A motor-driven screw sets the gap between the rollers of a rice machine. This nut travels on the screw and rocks a fork.

The screw is M6 x 1, stainless, and lies square to the fork's axis. The fork straddles the nut: two steel cheeks, 3 mm thick, with inner faces 15.2 mm either side of the screw's axis. Each has an upright slot 8.1 mm wide. The fork pivots 28 mm below the screw.

The nut moves 4.4 mm each way at about 2 mm/s while the fork tilts 9°. It must not turn with the screw. At work it pushes with 260 N, and a stalled motor may raise that to 1.1 kN. The gap must hold without power.

The place is damp, under the washing area, and rarely greased. 500 a year.

The nut has to push, rock and not turn. A cylinder lying across the screw, with a journal at each end, does all three: the journals rock in the fork's slots, and the fork keeps the body from turning.

I turn it from phosphor bronze, which runs on a stainless screw without seizing when grease is scarce. The body is 14 mm in diameter and 30 mm long, 0.2 mm clear of each cheek. The M6 thread goes straight through its middle, so 14 turns share the load.

The journals are 7.94 mm in the 8.1 mm slots and reach 5 mm out, past the 3 mm cheeks. The slots' sides are flat, so each journal bears on a line 3 mm long. At work it carries 130 N there, with a peak contact pressure of about 520 MPa; hard-drawn phosphor bronze, which yields at 350 MPa in plain tension, takes about 580 MPa in such a contact. In a stall 550 N raises the peak to about 1,080 MPa, which presses a flat into the journal, about 0.2 mm wide but under 0.002 mm deep: too little to alter the gap.

The 1 mm pitch gives a lead angle of 3.4°, too flat for the load to turn the screw back. The cross thread is tapped in a jig, square to the journals.

The part in build123d (millimetres):

```python
"""Barrel nut, drawn on end: the journals lie along z and the screw along x, with the origin in the middle of the body."""

import math
from build123d import *

BARREL_D = 14
BARREL_L = 30


def outline(corners):
    """A face from corners (u, v) or (u, v, radius)."""
    points, arcs = [Vector(*c[:2]) for c in corners], []
    for k, corner in enumerate(corners):
        here, radius = points[k], corner[2] if len(corner) > 2 else 0
        back, on = (points[k - 1] - here).normalized(), (points[(k + 1) % len(points)] - here).normalized()
        half = math.radians(back.get_angle(on)) / 2
        reach = radius / math.tan(half)
        arcs.append((here + back * reach, here + (back + on).normalized() * (radius / math.sin(half) - radius), here + on * reach) if radius else (here, None, here))
    edges = []
    for (start, middle, end), following in zip(arcs, arcs[1:] + arcs[:1]):
        edges += [Edge.make_three_point_arc(start, middle, end)] if middle else []
        edges += [Edge.make_line(end, following[0])] if (following[0] - end).length > 1e-6 else []
    face = Face(Wire(edges))
    return face if face.normal_at().Z > 0 else -face


def holes(plane, spots, d, depth, point=False):
    """Holes from the plane along its normal (against it, if depth is negative); point leaves the drill's cone."""
    way, cone = math.copysign(1, depth), d / 2 / math.tan(math.radians(59)) if point else 0
    drill = Solid.revolve(Plane.XZ * outline([(0, 0), (d / 2, 0), (d / 2, depth), (0, depth + way * cone)]), 360, Axis.Z)
    add([plane * Pos(*spot) * drill for spot in spots], mode=Mode.SUBTRACT)


def turned(profile):
    """Revolves corners (radius, z) about z."""
    revolve(Plane.XZ * outline(profile), Axis.Z)


def radial(r, z):
    """The plane square to x, at r from the z axis and at height z, where the cross hole starts."""
    return Plane((r, 0, z), x_dir=(0, 1, 0), z_dir=(1, 0, 0))


BARREL = [(0, -BARREL_L / 2 - 5), (3.6, -BARREL_L / 2 - 5), (3.97, -BARREL_L / 2 - 4.6), (3.97, -BARREL_L / 2), (BARREL_D / 2, -BARREL_L / 2)]
BARREL += [(r, -z) for r, z in BARREL[::-1]]

with BuildPart() as nut:
    turned(BARREL)
    holes(radial(BARREL_D / 2, 0), [(0, 0)], 6, -BARREL_D)

result = nut.part
```
